Front cross member of the deck on a deep-diving survey vehicle; one a year.

- Spans 770 mm between two aluminium pads, 60 mm high, to which it is welded. Top and bottom lie flush with them.
- Datum: mid-span. Four fore-and-aft members, 60 mm square, butt against the rear face at ±160 and ±300 mm.
- Two 36 mm round posts stand against the underside at ±305 mm and carry a sonar head. Two 12 mm plates for cameras are welded below at about ±170 mm, and two 22 mm diagonal stays at ±145 mm.
- Worst load: a 220 kg payload in a 2 g lift, taken as 4.3 kN at mid-span.
- Sea water, 25 MPa all round.

Members butt against this beam from behind and below, so flat faces save coping: a square-cut tube or a plate edge meets them directly. I take 60 x 60 x 5 mm square tube in 6061-T6, sawn square to 770 mm.

As a simply supported beam it sees 4,300 x 770 / 4 = 830 N m. Its section modulus, with the outer corners rounded to 5 mm, is 18,000 mm³, which gives 46 MPa. That is acceptable even beside welds, and the four members behind it relieve it further.

Flat walls are poor against pressure. Sealed, a 50 mm wide wall 5 mm thick would bend at over 1,000 MPa. So a 6 mm hole goes through top and bottom, 40 mm from each end. Upright holes fill and drain the tube completely, and there they clear the sonar posts.

The part in CadQuery (millimetres):

```python
"""Bow beam, drawn along z from its starboard end, z = 0; mid-span is z = 385."""

import cadquery as cq

BOX = 60
WALL = 5
FLOOD_D, FLOOD_END = 6, 40  # every tube floods and drains, or the sea would crush it
PAD_X = (385, 565)


def flood_holes(*places):
    """Through both walls of a tube; each place is a height on its axis."""
    return (
        cq.Workplane("XZ")
        .pushPoints([(0, z) for z in places])
        .circle(FLOOD_D / 2)
        .extrude(BOX / 2 + 1, both=True)
    )


length = 2 * PAD_X[0]

tube = (
    cq.Workplane("XY")
    .rect(BOX, BOX)
    .extrude(length)
    .edges("|Z")
    .fillet(WALL)
    .cut(cq.Workplane("XY").rect(BOX - 2 * WALL, BOX - 2 * WALL).extrude(length))
    .cut(flood_holes(FLOOD_END, length - FLOOD_END))
)

result = tube
```
